Both ends of a ceramic tube on a high-voltage capacitor have exposed edges that chip when the unit is handled or set down on its side. Each needs a guard.

- The tube is 170 mm outside, with 0.5 mm chamfers. Its end face is flat.
- A metal sleeve, 160 mm across, rises from that end face. The guard must pass over it and not press on it.
- Up to 30 kV peak stands along the tube's 90 mm length. At least 65 mm of the glazed wall must stay bare for cleaning, with a guard at each end.
- No air pockets may stay under the guard, since they would ionise.
- Surfaces reach 125 °C.
- The unit must stay within 200 mm diameter.
- Two per unit, 2,000 a year.

Silicone is the obvious rubber for 125 °C next to high voltage, and it stretches over the edge without tools. The band is compression moulded.

Its section is an L. The lip is 2 mm thick and lies on the end face, and its bore is moulded at 159.4 mm. It gives by 0.6 mm to pass over the metal sleeve, and the tube then holds it open at about 162 mm, which leaves 1 mm round the sleeve, or about 0.3 mm on the smallest tube. The skirt covers 9 mm of the wall, so two bands leave 72 mm of glaze bare.

The skirt's bore is moulded at 167 mm, 3 mm under the ceramic, so that the band holds itself in place while its adhesive sets. A moulded silicone bore of this size varies by about 0.8 mm either way, and a ceramic left as fired by about 1.7 mm, so with only 0.4 mm of stretch many bands would sit loose. With 3 mm, the band still has 0.5 mm of stretch at worst.

The adhesive is a silicone too, and it fills the space at the chamfer where air would otherwise stay. The outside is moulded at 173.4 mm and comes to about 176 mm on the tube, which puts about 3 mm of rubber over the edge. Both outer corners have a 1 mm radius.

The model, in OpenSCAD:

```openscad
// Band. Guards the ceramic's edge; its lip lies on the end face at z = 0.
// Drawn as moulded, before it stretches over the ceramic.

$fn = 96;

CERAMIC_D = 170;
BAND_D = 173.4;
BAND_BORE = 159.4;
BAND_H = 11;
BAND_LIP = 2;
BAND_R = 1;
BAND_STRETCH = 3;  // more than the bore and the ceramic vary together

// Half section of a round piece, from steps of [bore, diameter, lower z, upper z].
module section(steps) {
    for (s = steps)
        translate([s[0] / 2, s[2]])
            square([(s[1] - s[0]) / 2, s[3] - s[2]]);
}

// Half outline of the full disc, with its corners rounded.
module outline() {
    offset(r = BAND_R)
        offset(delta = -BAND_R)
            translate([0, BAND_LIP - BAND_H])
                square([BAND_D / 2, BAND_H]);
}

rotate_extrude($fn = 360)
    intersection() {
        section([
            [BAND_BORE, BAND_D, 0, BAND_LIP],
            [CERAMIC_D - BAND_STRETCH, BAND_D, BAND_LIP - BAND_H, 0]
        ]);
        outline();
    }
```
